This frame carries a SCARA's tool shaft and three motors. Elbow axis x 0, shaft x -250, z from the underside.

- Elbow reducer: flange on z 13, Ø72 case below; eight M5 from 22.5° on 82; dowel (-40.2, 7.8).
- Spline nut: flange Ø64 on z 8, Ø48 body below; six M4 from 30° on 56, to a nose at z -10.
- Nut support on z 58: spigot Ø67, four M4 on 75 at ±70°, ±140°.
- Motor slides on z 58: M4 at x -142.1, -106.1, -81.3, -55.3, y ±46; M5 posts (-31, ±46); earth M4 (-2, -53).
- Bearing block on z 7: M4 at x -183.9, -165.9, y ±36.
- Cover, 3 mm wall, on z 55; strap: M4 in the back, y ±14, z 18, 43.
- Buffer tongue underneath: 16 × 20 × 6, x -70.
- Zero pin for the elbow: Ø4, up through the inner arm at (-29, 29).

Inner arm at z -7. Loads: 26 N m tilting from weight, 70 N m turning, 540 N along the shaft, which alone tilts the elbow with 135 N m. 1,200 yearly, light.

Nearly everything here bolts in from above, so the frame is an open tray: a gravity die casting in A356, milled and painted. A die pays at this volume, and the tray needs no core.

The walls are 5.5 mm and the floor 5 mm, to keep the moving mass down. The motor feet stand on bosses that grow out of the side walls up to z 58. The two rear bosses of each slide are 18 mm wide and the front ones 10 mm. A rib up to z 20 crosses the floor under the lift motor.

Round the shaft the tip stays solid, and the nut's well and a 62 mm wide gate for the nut's belt are milled into it. The floor there runs from z 8 down to -10, so one set of six screws clamps nut, frame and nose.

A 5 mm boss under the elbow lengthens the reducer's bore and threads to 18 mm and stays 2 mm above the inner arm. A 3 mm lip inside the rim locates the cover.

The model, in build123d:

```python
"""Outer frame."""

import functools
import math
from types import SimpleNamespace
from build123d import *

OUTER_LINK = 250
J2_RANGE = 142
PITCH = {3: 0.5, 4: 0.7, 5: 0.8, 6: 1, 8: 1.25, 10: 1.5}
TAP_DRILL = {3: 2.5, 4: 3.3, 5: 4.2, 6: 5, 8: 6.8, 10: 8.5}
CLEAR = {3: 3.4, 4: 4.5, 5: 5.5, 6: 6.6, 8: 9}
RUN_OUT = 2.5  # pitches of drilled hole under a blind thread
LEAD_IN = 0.5
PIN_D = 4
PIN_L = 10
REAM_STOCK = 0.2
LUG = (16, 20)
J2_STOP = SimpleNamespace(lug=70, lug_h=6, buffer_h=6, circle=72, sink=4.5, swing=J2_RANGE)
GEAR_BOLTS = 8
J1_GEAR = SimpleNamespace(flange=107, case=86, height=26, out=63, pilot=67, o_ring=70, cup=62, circle=96, pin=-135, out_circle=42, out_pin=26, out_screw=8, out_deck=10, arm_deck=14)
J2_GEAR = SimpleNamespace(flange=93, case=72, height=22, out=52, pilot=56, o_ring=60, cup=50, circle=82, pin=-169, out_circle=32, out_pin=21.5, out_screw=6, out_deck=8, arm_deck=12)
ARM_RIB = 4.5
CORE_DRAFT = 2
CAST_FILLET = 3
SEAM = 55
FRAME_TOP = 58
SKIN_DRAFT = 1
TIP_R, FRAME_REAR = 45, 53.5
CORNER_Y = 24
CORNER_R = 40
FLANK_R = 1100
FRAME_WALL, FRAME_FLOOR, LEDGE = 5.5, 5, 3.3
CHIN_R, CHIN_SHIFT, CHIN_ROOT, CHIN_H, ELBOW_BOSS_H, ELBOW_BOSS_TAIL = 42, -2, 2, 10, 5, 6  # the chin runs flush into the tip
ELBOW_BOSS_R = 45
GEAR_SEAT, GEAR_WELL_D, PLATFORM_X, STOCK = 13, 95, -15, 1.5
NUT_SEAT, NUT_WELL_D, NUT_BLOCK, BELT_GATE = 8, 66, 24, 62
REGISTER_D, REGISTER_H, SUPPORT_CIRCLE, SUPPORT_ANGLES = 67, 4, 75, (-140, -70, 70, 140)
PLATE_Y, BOSS_R, BOSS_TAP, IDLER_SEAT, IDLER_PAD_L, CROSS_RIB_H = 46, 6, 11, 7, 30, 20
BOSS_W, CAM_BOSS_W = 10, 18  # a boss under a tension cam carries the slide on both sides of its notch
TOOLING_HOLES = [(x, side * y) for x, y in ((-205, 37), (-62, 28)) for side in (-1, 1)]  # they hold the casting on the mill
EARTH_BOSS = (-2, -53)
ELBOW_ZERO, ELBOW_ZERO_DEPTH = (-29, 29), 10  # a pin through the inner arm into this blind hole sets J2 to zero
STRAP_W = 42
STRAP_FOOT = 10
STRAP_Y = 14
FRAME_SCREW_Z = (18, 43)
PANEL_POSTS = [(-31, side * PLATE_Y) for side in (-1, 1)]
NUT_BODY = 48
NUT_CIRCLE = 56
BELT_PITCH = 3
LIFT_BELT = SimpleNamespace(large=54, small=44, length=399, width=12)
ROLL_BELT = SimpleNamespace(large=64, small=20, length=282, width=15)
FIRST_BELT = SimpleNamespace(large=72, small=20, length=357, width=9)
IDLER_SCREWS = [(x, y) for x in (-9, 9) for y in (-36, 36)]
LIFT_PLATE = SimpleNamespace(length=60, feet=18)
ROLL_PLATE = SimpleNamespace(length=44, feet=13)


def tan(degrees):
    return math.tan(math.radians(degrees))


def polar(radius, degrees):
    return Vector(radius * math.cos(math.radians(degrees)), radius * math.sin(math.radians(degrees)))


def bolt_circle(d, count, start=0):
    return [tuple(polar(d / 2, start + 360 * k / count))[:2] for k in range(count)]


def pitch_r(teeth):
    return teeth * BELT_PITCH / (2 * math.pi)


def centres(belt):
    """Distance between the pulleys for a stock belt length."""
    large, small = pitch_r(belt.large), pitch_r(belt.small)
    free = belt.length - math.pi * (large + small)
    return round((free + math.sqrt(free ** 2 - 8 * (large - small) ** 2)) / 4, 1)


def plate_feet(plate, x=0):
    return [(x + dx, y) for dx in (-plate.feet, plate.feet) for y in (-PLATE_Y, PLATE_Y)]


def gear_holes(gear):
    return bolt_circle(gear.circle, GEAR_BOLTS, 180 / GEAR_BOLTS)


def flange_pin(gear):
    """The dowel of the reducer's case. J2's reducer is upside down."""
    return tuple(polar(gear.circle / 2, gear.pin if gear is J1_GEAR else -gear.pin))[:2]


LIFT_X, IDLER_X = centres(LIFT_BELT) - OUTER_LINK, centres(ROLL_BELT) - OUTER_LINK
ROLL_X = IDLER_X + centres(FIRST_BELT)
NUT_HOLES = bolt_circle(NUT_CIRCLE, 6, 30)
SUPPORT_HOLES = [tuple(polar(SUPPORT_CIRCLE / 2, a))[:2] for a in SUPPORT_ANGLES]
FRAME_BOSSES = plate_feet(LIFT_PLATE, LIFT_X) + plate_feet(ROLL_PLATE, ROLL_X) + [EARTH_BOSS]
CAM_BOSSES = plate_feet(LIFT_PLATE, LIFT_X)[2:] + plate_feet(ROLL_PLATE, ROLL_X)[2:]
BACK, COVER_BACK = (Plane((FRAME_REAR, 0, z), x_dir=(0, 1, 0), z_dir=(1, 0, tan(SKIN_DRAFT))) for z in (SEAM, 0))  # the face under the back strap
FLIP = Rot(180, 0, 0)


def bore(d, depth):
    """A round cut from each current location, along its -z."""
    Cylinder(d / 2, depth, align=(Align.CENTER, Align.CENTER, Align.MAX), mode=Mode.SUBTRACT)


def seat(d, depth):
    """A bore with a lead-in chamfer."""
    bore(d, depth)
    Cone(d / 2, d / 2 + LEAD_IN, LEAD_IN, align=(Align.CENTER, Align.CENTER, Align.MAX), mode=Mode.SUBTRACT)


def tapped(size, depth):
    bore(size, depth)
    bore(TAP_DRILL[size], depth + RUN_OUT * PITCH[size])


def reamed(d, depth):
    bore(d, depth)
    bore(d - REAM_STOCK, depth + 1)


def drafted(face, z0, z1, angle, radius=0):
    """A prism over a flat outline that narrows from z0 to z1, with the edge at z1 rounded."""
    way = math.copysign(1, z1 - z0)
    prism = Solid.extrude(Pos(0, 0, z0) * face, (0, 0, z1 - z0))
    sides = [f for f in prism.faces() if abs(f.normal_at().Z) < 0.1]
    prism = prism.draft(sides, Plane((0, 0, z0), z_dir=(0, 0, way)), angle)
    return prism.fillet(radius, prism.edges().filter_by(lambda e: abs(e.center().Z - z1) < 0.01)) if radius else prism


def corners(face):
    """The vertices at which an outline turns sharply."""
    ends = [(edge.position_at(t), edge.tangent_at(t)) for edge in face.edges() for t in (0, 1)]
    ways = {v: [way for at, way in ends if (at - Vector(v)).length < 1e-4] for v in face.vertices()}
    return [v for v, (a, b) in ways.items() if abs(a.dot(b)) < 0.999]


def disc(radius, x=0, y=0):
    return Face(Wire.make_circle(radius, Plane((x, y, 0))))


def oval(d, tail):
    """A round that is drawn out toward +x."""
    with BuildSketch() as outline:
        with Locations((tail / 2, 0)):
            SlotCenterToCenter(tail, d)
    return outline.face()


def pad(size, x=0, radius=CAST_FILLET):
    with BuildSketch() as outline:
        with Locations((x, 0)):
            RectangleRounded(*size, radius)
    return outline.face()


def lug(stop):
    """The tongue that carries the buffer, under its arm."""
    return drafted(pad(LUG, -stop.lug), stop.buffer_h - stop.lug_h, -stop.lug_h, CORE_DRAFT)


def arm_plan(inset=0, flank=FLANK_R):
    """The outline at the seam: a round tip, bowed flanks, round corners and a flat back."""
    front, rear = Vector(-OUTER_LINK, 0), Vector(FRAME_REAR - CORNER_R, CORNER_Y)
    a, b, span = flank - TIP_R, flank - CORNER_R, (rear - front).length
    along, way = (a * a - b * b + span * span) / (2 * span), (rear - front) / span
    centre = front + way * along + Vector(way.Y, -way.X) * math.sqrt(a * a - along * along)
    n1, n2, back = (front - centre).normalized(), (rear - centre).normalized(), Vector(1, 0)
    start, middle, end = (centre + n * (flank - inset) for n in (n1, (n1 + n2).normalized(), n2))
    bend, flat = (rear + n * (CORNER_R - inset) for n in ((n2 + back).normalized(), back))
    side = [Edge.make_three_point_arc(start, middle, end), Edge.make_three_point_arc(end, bend, flat)]
    nose = Edge.make_three_point_arc((start.X, -start.Y), front - back * (TIP_R - inset), start)
    return Face(Wire([nose, *side, Edge.make_line(flat, (flat.X, -flat.Y)), *(e.mirror(Plane.XZ) for e in side[::-1])]))


@functools.cache
def frame_body():
    with BuildPart() as body:
        add(drafted(arm_plan(), SEAM, 0, SKIN_DRAFT, 1))
        add(drafted(disc(CHIN_R, CHIN_SHIFT - OUTER_LINK), CHIN_ROOT, -CHIN_H, CORE_DRAFT))
        add(drafted(oval(2 * ELBOW_BOSS_R, ELBOW_BOSS_TAIL), 0, -ELBOW_BOSS_H, CORE_DRAFT))
        add(lug(J2_STOP))
    return body.part


@functools.cache
def frame_room(stock=0):
    """The inside of the tray, less its bosses, pads and rib. The elbow's platform stands 1.5 above its milled seat; stock raises the nut's seat and the bearing block's pads."""
    with BuildSketch() as plan:
        add(arm_plan(FRAME_WALL))
        with Locations((NUT_BLOCK - OUTER_LINK, 0)):
            Rectangle(4 * TIP_R, 4 * TIP_R, align=(Align.MAX, Align.CENTER), mode=Mode.SUBTRACT)
        for x, y in FRAME_BOSSES + PANEL_POSTS:
            with Locations((x, y + math.copysign(2 * BOSS_R, y))):
                SlotCenterToCenter(4 * BOSS_R, CAM_BOSS_W if (x, y) in CAM_BOSSES else BOSS_W, rotation=90, mode=Mode.SUBTRACT)
        fillet(corners(plan.face()), CAST_FILLET + 2)
    with BuildSketch() as pads:
        with Locations(*[(IDLER_X, y) for y in {y for _, y in IDLER_SCREWS}]):
            RectangleRounded(IDLER_PAD_L, 2 * BOSS_R + 4, CAST_FILLET)
    with BuildSketch() as platform:
        Circle(GEAR_WELL_D / 2 + 3)
        with Locations((PLATFORM_X, 0)):
            Rectangle(2 * FRAME_REAR, 4 * TIP_R, align=(Align.MIN, Align.CENTER))
        fillet(corners(platform.face()), CAST_FILLET + 2)
    with BuildPart() as room:
        add(drafted(plan.face(), FRAME_TOP + 2, FRAME_FLOOR, 1.5, CAST_FILLET))
        islands = [(platform.face(), GEAR_SEAT + STOCK), (disc(NUT_WELL_D / 2 + 2, -OUTER_LINK), NUT_SEAT + stock), *((face, IDLER_SEAT + stock) for face in pads.faces())]
        add([drafted(outline, 0, top, CORE_DRAFT) for outline, top in islands], mode=Mode.SUBTRACT)
        with BuildSketch(Plane.XZ):
            with Locations((LIFT_X + LIFT_PLATE.feet, 0)):
                Trapezoid(ARM_RIB + 1, CROSS_RIB_H, 90 - CORE_DRAFT, align=(Align.CENTER, Align.MIN))
        extrude(amount=2 * TIP_R, both=True, mode=Mode.SUBTRACT)
    return room.part


def belt_gate():
    with BuildSketch() as gate:
        with Locations((-OUTER_LINK, 0)):
            Circle(NUT_WELL_D / 2)
            Rectangle(2 * NUT_BLOCK, BELT_GATE, align=(Align.MIN, Align.CENTER))
    return gate.face()


def back_holes(heights):
    return [(y, z - SEAM) for z in heights for y in (-STRAP_Y, STRAP_Y)]


with BuildPart() as frame:
    add(frame_body())
    extrude(Pos(0, 0, SEAM) * arm_plan(LEDGE), FRAME_TOP - SEAM, dir=(0, 0, 1))  # the lip that locates the cover
    with BuildSketch(BACK):
        Rectangle(STRAP_W + 2, SEAM - STRAP_FOOT + 2, align=(Align.CENTER, Align.MAX))
    extrude(amount=-CAST_FILLET)
    add(frame_room(), mode=Mode.SUBTRACT)
    extrude(Pos(0, 0, NUT_SEAT) * belt_gate(), FRAME_TOP, dir=(0, 0, 1), mode=Mode.SUBTRACT)
    with Locations((0, 0, FRAME_TOP)):
        bore(GEAR_WELL_D, FRAME_TOP - GEAR_SEAT)
        with Locations(*FRAME_BOSSES, *[(x - OUTER_LINK, y) for x, y in SUPPORT_HOLES]):
            tapped(4, BOSS_TAP)
        with Locations(*PANEL_POSTS):
            tapped(5, BOSS_TAP)
        with Locations((-OUTER_LINK, 0)):
            seat(REGISTER_D, REGISTER_H)
    with Locations((0, 0, GEAR_SEAT)):
        seat(J2_GEAR.case, GEAR_SEAT + ELBOW_BOSS_H)
        with Locations(*gear_holes(J2_GEAR)):
            bore(5, GEAR_SEAT + ELBOW_BOSS_H)
        with Locations(flange_pin(J2_GEAR)):  # blind, so that the dowel stands on a floor
            reamed(PIN_D, PIN_L / 2)
    with Locations(Pos(*ELBOW_ZERO, -ELBOW_BOSS_H) * FLIP):
        reamed(PIN_D, ELBOW_ZERO_DEPTH)
    with Locations((-OUTER_LINK, 0, NUT_SEAT)):
        seat(NUT_BODY, NUT_SEAT + CHIN_H)
        with Locations(*NUT_HOLES):
            bore(CLEAR[4], NUT_SEAT + CHIN_H)
    with Locations((IDLER_X, 0, IDLER_SEAT)), Locations(*IDLER_SCREWS):
        bore(4, IDLER_SEAT)
    with Locations((0, 0, FRAME_FLOOR)), Locations(*TOOLING_HOLES):
        bore(CLEAR[6], FRAME_FLOOR)
    with Locations(BACK), Locations(*back_holes(FRAME_SCREW_Z)):
        bore(4, FRAME_WALL + 4)

result = frame.part
```
